Please design the part that keeps a battery in its place on a mobile robot's floor plate. A strap over the top, not yours, holds the battery down. Yours stops it from sliding.

The battery is 280 × 144 × 260 and weighs 22 kg. It stands on a 4 mm rubber pad, which can have holes. Reckon with 1 g sideways in any direction.

Measured from the battery's middle, there is free room of 154 to each side, 80 forward and 76 to the rear. The floor plate is 6 mm steel and can be tapped, but has an opening of 190 × 100 under the battery's middle. Your part must close it against dust from the floor. The battery is lowered in from above. 150 robots a year.

Sliding and dust ask for the same thing, a shallow pan with a closed floor. It is laser-cut as a cross from 2 mm 5052 aluminium, which bends well, and four lips are folded up. The corners stay open, so nothing needs welding.

Inside it is 281 × 145, half a millimetre round the battery. With the lips it still leaves 1.5 mm at the rear, the tightest side.

The lips are 40 high. At 1 g the battery pushes with 216 N. If all of that acts at the top of a short lip, 125 wide, the bend sees 8.2 Nm and about 99 MPa, roughly half of what this alloy stands.

Four M5 screws at (±115, ±45) lie outside the floor plate's opening. Their button heads are 2.75 high and sit in holes in the 4 mm pad, so the battery never rests on them. The tray is powder-coated.

The model, in FreeCAD:

```python
"""Battery tray."""

import math

import FreeCAD as App
import Part
from FreeCAD import Vector

BATTERY = (280, 144, 260)
THIN_T = 2
BATTERY_SCREWS = (115, 45)
CLEAR = {3: 3.4, 4: 4.5, 5: 5.5, 6: 6.6, 8: 9, 10: 11, 12: 12.5}
SIDES = (1, -1)  # right and left, or front and rear


def corners(x, y):
    return [(sx * x, sy * y) for sy in SIDES for sx in SIDES]


def folded(span, lip, thickness, radius, width):
    """Sheet of one width along y, bent up at both ends of x. The span is inside the lips."""
    inside = span / 2
    outside = inside + thickness
    bend = inside - radius  # x of the bend's axis
    height = thickness + radius  # z of the bend's axis

    def point(x, z):
        return Vector(x, -width / 2, z)

    def line(start, end):
        return Part.LineSegment(point(*start), point(*end)).toShape()

    def arc(side, r):
        middle = r * math.sqrt(0.5)
        return Part.Arc(
            point(side * (bend + r), height),
            point(side * (bend + middle), height - middle),
            point(side * bend, height - r),
        ).toShape()

    edges = [
        line((-outside, lip), (-outside, height)),
        arc(-1, radius + thickness),
        line((-bend, 0), (bend, 0)),
        arc(1, radius + thickness),
        line((outside, height), (outside, lip)),
        line((outside, lip), (inside, lip)),
        line((inside, lip), (inside, height)),
        arc(1, radius),
        line((bend, thickness), (-bend, thickness)),
        arc(-1, radius),
        line((-inside, height), (-inside, lip)),
        line((-inside, lip), (-outside, lip)),
    ]
    section = Part.Face(Part.Wire(edges))
    return section.extrude(Vector(0, width, 0))


def pan(size, lips, thickness, radius, notch):
    """A floor with four lips bent up. The size is inside; the lips are those at the ends of x and of y."""
    sheets = []
    for (span, width), lip, angle in zip((size, size[::-1]), lips, (0, 90)):
        sheet = folded(span, lip, thickness, radius, width - 2 * notch)
        sheet.rotate(Vector(0, 0, 0), Vector(0, 0, 1), angle)
        sheets.append(sheet)
    return sheets[0].fuse(sheets[1]).removeSplitter()


BATTERY_TRAY = dict(size=(BATTERY[0] + 1, BATTERY[1] + 1), lips=(40, 40), thickness=THIN_T, radius=THIN_T, notch=10)

tray = pan(**BATTERY_TRAY)
for x, y in corners(*BATTERY_SCREWS):
    tray = tray.cut(Part.makeCylinder(CLEAR[5] / 2, THIN_T + 2, Vector(x, y, -1)))

result = tray
Part.show(result)
```
